A tilt cylinder pushes and pulls on a 25 mm cross pin, but its rod eye is much narrower than the linkage that the pin drives. This part carries the force sideways from the eye to where the pin is held.

Everything is symmetrical about the middle of the eye. The eye is 56 mm wide and bored 39.92 mm. The first link on each side has its inner face 64 mm from the middle and must turn freely. The pin turns in two standard lined bushes, 25 mm bore, 28 mm outside, 25 mm long, which this part has to hold as close to the links as it can.

The cylinder gives 38 kN in normal work and 49 kN at relief. The part must never creep along the eye. Dust and splashed water; 60 a year.

Left to the eye alone, the pin would be bent over the whole gap to the links. A stiff tube through the eye shortens that gap: it is 126 mm long, ends 1 mm short of each link and holds a bush at either end.

The tube is the beam now. At relief, 24.4 kN acts 36.5 mm from the load on each half: 890 Nm. At 40 mm outside and 28 inside it has 4775 mm³, so the stress is 186 MPa. S355 hollow bar carries that without hardening.

An interference of 0.08 mm holds it in the eye. To keep the pressing short, the end that enters first is turned 0.5 mm smaller over 33 mm. It slides in freely, and only the last 56 mm is pressed. The seat for the eye is finished in the first chucking. The bore runs straight through at 28 mm, with 1 mm chamfers to lead the bushes in.

The model, in CadQuery:

```python
"""Eye sleeve."""

import cadquery as cq

BUSH_D = 28
INNER_W = 100
LINK_T = 12
CHEEK_IN = INNER_W / 2 + 1
LINK_IN = CHEEK_IN + LINK_T + 1
TILT_EYE_W = 56
EYE_SLEEVE_D = 40
EYE_SLEEVE_L = 2 * (LINK_IN - 1)

r, b, end, seat = EYE_SLEEVE_D / 2, BUSH_D / 2, EYE_SLEEVE_L / 2, TILT_EYE_W / 2

# half section (radius, z), revolved about Z
result = (
    cq.Workplane("XZ")
    .polyline([
        (b + 1, -end),
        (r - 1.25, -end),
        (r - 0.25, 1 - end),  # the end that is pressed in first is relieved
        (r - 0.25, -seat - 2),
        (r, -seat),
        (r, end - 1),
        (r - 1, end),
        (b + 1, end),
        (b, end - 1),
        (b, 1 - end),
    ])
    .close()
    .revolve(360, (0, 0), (0, 1))
)
```
